- One of a pair that holds a screen beam above and ahead of two uprights on a moving simulator.
- Datum: the upright's centreline on its outer face, at the level where the arm is centred. Forward and up are positive.
- The upright is 80 mm wide, with vertical slots for M8 at 20 mm either side. It ends 99 mm up.
- A short horizontal stub, its outer face in the same plane, starts 107 mm forward. Its two M8 slots are 264 and 304 mm up.
- The screen beam crosses behind the stub's end, from 67 to 107 mm forward and 244 to 324 mm up. The arm can't pass through it.
- Load per arm: 190 N down at the beam, 75 N sideways.
- Indoors; 600 a year.

Both neighbours offer faces in one plane, so a flat plate joins them without a bend: 6 mm S235, cut by laser and powder coated. The same plate serves either side of the rig.

A straight arm would run into the screen beam. This one leans forward from the upright and then rises with its rear edge at 107 mm, against the beam's front face.

Four 9 mm holes on a 40 mm square hold it to the upright against turning, and two more, 134 mm forward, take the stub. With the upright's slots, the arm can be set at any height.

Sideways load decides the thickness. The upper strip is 53 mm wide, and 75 N acts 288 mm from the nearest lower screw: 22 N m on 318 mm³, or 68 MPa. Taken as a free cantilever, the arm gives about 3 mm; the beam that links the pair reduces that.

The part in CadQuery (millimetres):

```python
"""Cranked arm, lying flat with the brief's datum at x = y = 0. Here x runs to the rear, so forward is negative; y is up, and is the z of the comments."""

import cadquery as cq

CLEAR = {3: 3.4, 4: 4.5, 5: 5.5, 6: 6.6, 8: 9, 10: 11}
CELL = 40
SLOTS = (-CELL / 2, CELL / 2)  # the two slots of a broad face
PLATE_T = 6
BEAM_Z = 980
ARM_Z, ARM_TOP_X = 696, -134  # the middle of the arm's four screws; its upper screws, from the upright
ARM = [(-32, -31, 4), (31, -31, 4), (31, 25, 6), (-107, 159, 6), (-107, 319, 4), (-160, 319, 4), (-160, 133, 6), (-60, 12, 6), (-59, 1, 3), (-47, -2, 6)]  # x, z, corner radius
ARM_HOLES = [(x, z) for x in SLOTS for z in SLOTS] + [(ARM_TOP_X, BEAM_Z - ARM_Z + z) for z in SLOTS]


arm = cq.Workplane("XY").polyline([c[:2] for c in ARM]).close().extrude(PLATE_T)
for x, y, radius in ARM:
    arm = arm.edges(cq.selectors.NearestToPointSelector((x, y, PLATE_T / 2))).fillet(radius)

arm = (
    arm.faces(">Z")
    .workplane(origin=(0, 0, 0))
    .pushPoints(ARM_HOLES)
    .hole(CLEAR[8])
)

result = arm
```
